A stool's legs end in round tenons that show at the top of the seat. One wedge goes into each, so that the leg can't pull out when the stool is lifted by its seat.

Take the tenon's centre at the seat's top as datum.

- The tenon is 19.9 mm across, in a 20 mm bore through a 16 mm seat.
- It has a straight saw kerf, 2.4 mm wide and 20 mm deep, running across the seat's grain. The kerf leans 11.5° from upright, along the grain.
- The bore also leans 7° across the grain, to the left at two corners and to the right at the others. One wedge must suit all four.
- Once driven, it should leave the tenon about 0.5 mm tight at the top.
- Below the seat lies a batten whose grain runs the other way. Don't spread the tenon there.
- The end stays visible and must finish flush.
- Yearly need: 12,000.

To take up 0.1 mm of play and add 0.5 mm of grip, the wedge must open the 2.4 mm kerf to 3 mm at the seat's top. The tip is a blunt 2.2 mm, so it enters without a mallet.

It reaches 16 mm into the kerf. With the lean that is 15.7 mm of depth, just short of the batten, and the kerf is deep enough that the tip never bottoms. The taper works out at 1 in 20 overall, shallow enough for friction to hold it.

The width is 19.6 mm at the top. Both edges draw in by 2 mm toward the tip, so it clears the bore whether that leans left or right.

It is oak with the grain along its length, to survive the mallet. It is sawn from planed strip, tapered on an angle plate and made 5 mm too long. After gluing, the surplus is cut off 11.5° out of square to the wedge's axis, level with the seat.

The part in FreeCAD (millimetres):

```python
"""Wedge. Origin at the tenon's centre at the seat's top; Z runs up the wedge's axis, 11.5° from upright."""

from math import radians, tan

import FreeCAD as App
import Part
from FreeCAD import Vector

TRIM = 5  # the wedge is made so much too long, and cut flush in the glued stool
RAKE, SPLAY = 11.5, 7  # lean along and across the seat
WEDGE_W, WEDGE_HEAD = 19.6, 3  # at the seat's top
WEDGE_L, WEDGE_TIP = 16, 2.2
WEDGE_TAPER = (WEDGE_HEAD - WEDGE_TIP) / 2 / WEDGE_L  # of each face


def wedge_outline():
    """The two sloping faces, with the seat's top at 0."""
    tip, head = WEDGE_TIP / 2, WEDGE_HEAD / 2 + WEDGE_TAPER * TRIM
    return (-head, TRIM), (-tip, -WEDGE_L), (tip, -WEDGE_L), (head, TRIM)


top = WEDGE_W / 2
tip = top - WEDGE_L * tan(radians(SPLAY))
# both edges draw in, so that it clears the socket of either leg
points = [
    Vector(-WEDGE_HEAD, y, z)
    for y, z in [(-top, TRIM), (-top, 0), (-tip, -WEDGE_L), (tip, -WEDGE_L), (top, 0), (top, TRIM)]
]
sides = Part.Face(Part.makePolygon(points + points[:1])).extrude(Vector(2 * WEDGE_HEAD, 0, 0))
# the waste above the seat's top
waste = Part.makeBox(
    4 * WEDGE_HEAD, 2 * WEDGE_W, 2 * TRIM, Vector(-2 * WEDGE_HEAD, -WEDGE_W, 0)
)
waste.rotate(Vector(0, 0, 0), Vector(0, 1, 0), RAKE)

points = [Vector(x, -top, z) for x, z in wedge_outline()]
wedge = Part.Face(Part.makePolygon(points + points[:1])).extrude(Vector(0, WEDGE_W, 0))
wedge = wedge.common(sides).cut(waste)

result = wedge
Part.show(result)
```
